- A toothed sector in a robot thumb's joint sweeps past the thumb's open front as it bends. Keep objects and wires away from the teeth.
- Datum: first hinge of the link at z 0; x across, y to the thumb's back.
- Sector: axis at y 0, z 35.5, tip radius 8.4 mm, teeth from x 0.2 to 4.7, turning 90 degrees. The thumb's wires cross this joint at x −3.5, clipped before and after it.
- A moving link fills x −0.8 to 0.8 beyond z 30.7. The next bone's inner wall, also moving, is at x 4.7; the bone's slot ends 10.4 mm from the sector's axis, in corners of 1.7 mm radius.
- Fixed surfaces: the housing's cheek, a flat at x 5.7 from z 12 to 25 and y −6 to 3.8; a 2.5 mm steel dowel across at y −3.9, z 33.25; the underside of a 2 mm wall at y 8.3, z 40.3 to 42.3.
- The outside should end flush with the housing's front at y −6.
- Dry laboratory. 40 a year.

Only about 3.9 mm is free between two moving parts, and the fixed surfaces lie in three directions. A thin printed piece can reach all of them, so I choose laser-sintered PA12, glued in place.

Over the teeth runs a 0.8 mm band at 8.8 mm inner radius, 0.4 mm clear of the tips. It is 3.1 mm wide, from x 1.06 to 4.2, which leaves 0.3 mm to the link and 0.5 mm to the bone's flat wall. Its far end sits under the housing's wall and is glued there.

In the rounded corners of the bone's slot the gap is smaller. A square outer edge, 9.6 mm from the axis at x 4.2, would lie √(1.2² + 0.9²) = 1.5 mm from the centre of a 1.7 mm corner, so only 0.2 mm would be left, and a sintered part can be out by that much. This edge therefore has a 0.5 mm chamfer. Its nearest point to the bone, 9.1 mm from the axis, lies √(1.2² + 0.4²) = 1.3 mm from that centre, which opens the gap to 0.4 mm.

The band doesn't cover the whole width of the teeth: 0.9 mm stays bare on the link's side and 0.5 mm on the bone's. Something thin could still be caught there, so the wires must stay clipped on the far side of the link, and the thumb must be switched off before anyone reaches into the slot.

Toward the hinge at z 0 the band becomes a 0.8 mm plate, flush with the housing's front. A lip on the plate's edge gives a broad glue face against the cheek.

A band this thin would bend into the teeth when pressed. A rib 2.1 mm deep stiffens the front, and a notch in it sits over the steel dowel with almost no gap, so pressure from outside goes into the dowel.

The model, in build123d:

```python
"""Thumb wheel guard. Glued to the housing's cheek and under its 2 mm wall: a ribbed plate that rests on the steel dowel, and a band round the toothed sector."""

import math
from build123d import *

END_PLAY = 0.1
CLEAR = 0.3
CORNER = 1.7  # the glue lip stops this far short of z 27, where the housing's slot widens
BUSH_L = 2
BUSH_FLANGE_T = 0.4
TONGUE = 10.4
WIDE_TONGUE = 13.4
GAP, WIDE_GAP = (t + 2 * (BUSH_FLANGE_T + END_PLAY) for t in (TONGUE, WIDE_TONGUE))
ANCHOR = (4.5, 210)
LINK_T = 1.52
FLARE_END = 8.5
THUMB_L = (35.5, 33.5, 38)
THUMB_BODY_Y = (-6, 5)
THUMB_FLOOR = 3.8
THUMB_FORK_FLOOR = 8.3
MODULE = 0.7
TEETH = 22
WHEEL_W = 4.5
WORM_WALL = 4.8
WHEEL_D = MODULE * (TEETH + 2)
THUMB_CHANNEL = WIDE_TONGUE - 2 * BUSH_L
THUMB_WHEEL_X = (THUMB_CHANNEL - WHEEL_W) / 2
THUMB_WHEEL_STEP = LINK_T / 2 + CLEAR - THUMB_WHEEL_X
GUARD_T, GUARD_R, THUMB_GUARD_FROM, GUARD_SADDLE = 0.8, WHEEL_D / 2 + 1.2, 12, 3
X, Y, Z = Vector(1, 0, 0), Vector(0, 1, 0), Vector(0, 0, 1)
ADD, CUT, KEEP = Mode.ADD, Mode.SUBTRACT, Mode.INTERSECT
FAR = 120


def polar(radius, angle, u=0, v=0):
    return u + radius * math.cos(math.radians(angle)), v + radius * math.sin(math.radians(angle))


def point(place, x=0, y=0, z=0):
    return (place * Pos(x, y, z)).position


def way(place, direction):
    return point(place, *direction) - place.position


def belt(*stops):
    """The outline that a taut belt takes, anticlockwise, round (u, v, radius); a negative radius is hollow, none is a corner."""
    stops = [(Vector(*s[:2]), s[2] if len(s) > 2 else 0) for s in stops]
    spans = []
    for (a, ra), (b, rb) in zip(stops, stops[1:] + stops[:1]):
        lean = math.degrees(math.acos(max(-1, min(1, (ra - rb) / (b - a).length))))
        out = (b - a).normalized().rotate(Axis.Z, -round(lean, 4))
        spans.append((a + out * ra, b + out * rb, out.rotate(Axis.Z, 90)))
    with BuildSketch(mode=Mode.PRIVATE) as sketch:
        with BuildLine():
            for (start, end, heading), (onward, _, _) in zip(spans, spans[1:] + spans[:1]):
                if (end - start).length > 1e-5:
                    Line(start, end)
                if (onward - end).length > 1e-5:
                    TangentArc(end, onward, tangent=heading)
        make_face()
    return sketch.sketch


def outline(*corners, r=0):
    """A polygon through (u, v) or (u, v, fillet radius)."""
    if sum(a[0] * b[1] - a[1] * b[0] for a, b in zip(corners, corners[1:] + corners[:1])) < 0:
        corners = corners[::-1]
    stops = []
    for before, corner, after in zip(corners[-1:] + corners[:-1], corners, corners[1:] + corners[:1]):
        at, radius = Vector(*corner[:2]), corner[2] if len(corner) > 2 else r
        back, on = (Vector(*before[:2]) - at).normalized(), (Vector(*after[:2]) - at).normalized()
        centre = at + (back + on).normalized() * radius / math.sin(math.radians(back.get_angle(on)) / 2) if radius else at
        stops.append((centre.X, centre.Y, math.copysign(radius, on.cross(back).Z)))
    return belt(*stops)


def rect(u0, u1, v0, v1, r=0):
    return outline((u0, v0), (u1, v0), (u1, v1), (u0, v1), r=r)


def disc(u, v, radius):
    with BuildSketch(mode=Mode.PRIVATE) as sketch:
        with Locations((u, v)):
            Circle(radius)
    return sketch.sketch


def along_x(sketch, x0, x1, mode=ADD):
    """Extrudes a sketch drawn in (y, z)."""
    extrude(Plane.YZ.offset(x0) * sketch, x1 - x0, dir=X, mode=mode)


def along_y(sketch, y0, y1, mode=ADD):
    """Extrudes a sketch drawn in (x, z)."""
    extrude(Plane.XZ.offset(-y0) * sketch, y1 - y0, dir=Y, mode=mode)


def along_z(sketch, z0, z1, mode=ADD, place=Location()):
    """Extrudes a sketch drawn in (x, y)."""
    extrude(place * Pos(0, 0, z0) * sketch, z1 - z0, dir=way(place, Z), mode=mode)


length, face, inner = THUMB_L[0], THUMB_BODY_Y[0], GUARD_R - GUARD_T
left, right, fork = THUMB_WHEEL_X + THUMB_WHEEL_STEP, THUMB_CHANNEL / 2 - 0.5, length - FLARE_END
(rib, anchor), wall = polar(*ANCHOR, 0, length), length + WORM_WALL
with BuildPart() as rim:
    along_x(disc(0, length, GUARD_R), left, right)
    chamfer(rim.edges().sort_by(Axis.X)[-1], 0.5)  # clears the rounded corners of the next bone's slot
with BuildPart() as guard:
    along_x(rect(face, THUMB_FORK_FLOOR, wall, FAR), left, right)
    add(rim.part, mode=KEEP)
    along_x(rect(0, THUMB_FORK_FLOOR, wall, wall + BUSH_L), left, right)
    along_x(disc(0, length, inner) & rect(rib, FAR, 0, FAR), left, right, CUT)
    along_x(rect(face, rib, THUMB_GUARD_FROM, wall), left, right)
    along_x(rect(face + GUARD_T, 0, anchor - GUARD_SADDLE / 2, anchor + GUARD_SADDLE / 2, 1.2), left, right, CUT)
    along_y(outline((-0.4, THUMB_GUARD_FROM), (GAP / 2, THUMB_GUARD_FROM), (GAP / 2, fork), (right, fork), (right, fork + 3), (-0.4, fork + 3)), face, face + GUARD_T)
    along_z(rect(GAP / 2 - GUARD_T, GAP / 2, face, THUMB_FLOOR), THUMB_GUARD_FROM, fork - CORNER)

result = guard.part
```
